Background: a vacuum gripper hangs under a robot's wrist on a welded steel spacer. Its foot plate would flex when cartons hang off-centre, and a pair of these parts stiffens it, one on each side along the gripper's length.

Measured from the spacer's axis and the foot's upper face:
- The tube is 102 mm outside and rises 173 mm.
- The foot is 12 mm thick and reaches 90 mm out on each of these sides.
- To bolt the spacer on, a screwdriver 17 mm across goes straight up past the tube. The nearest one passes 60 mm out and 16 mm to the side of the gusset's middle plane.
- Cartons of 100 kg, 100 mm off-centre and moved at 1.7 m/s², tilt the foot with about 150 N m.
- Everything here is carried by the arm, so it should be light. 300 a year.

The screwdriver sets the thickness. Its way begins 16 - 8.5 = 7.5 mm from the middle plane, so a plate of 8 mm, 4 to each side, leaves about 3.5 mm for the weld and for a careless hand.

On the foot the gusset runs 34 mm out from the tube, to 85 mm from the axis, and so backs the plate almost to its edge at 90. There it pushes or pulls with about 150 / 0.17 = 0.9 kN, with one gusset on each side. It goes 125 mm up the tube, which spreads that force over a long weld, and tapers to 5 mm to save weight.

The outer corner is not drawn to a point. It is 6 mm high, so the weld can be carried round the end without burning it away.

S235 welds to the tube and the foot without trouble. The piece is laser-cut and needs nothing more.

The part in FreeCAD (millimetres):

```python
"""Spacer gusset.

x runs outward from the tube's outside, 51 mm from the spacer's axis, and y up from the foot's upper face.
z runs through the thickness; the middle plane lies at z = 4.
"""

import FreeCAD as App
import Part
from FreeCAD import Vector

SPACER_GUSSET, SPACER_GUSSET_THICK = [(0, 0), (34, 0), (34, 6), (5, 125), (0, 125)], 8


def polygon(points):
    corners = [Vector(x, y, 0) for x, y in points]
    return Part.Face(Part.makePolygon(corners + corners[:1]))


result = polygon(SPACER_GUSSET).extrude(Vector(0, 0, SPACER_GUSSET_THICK))
Part.show(result)
```
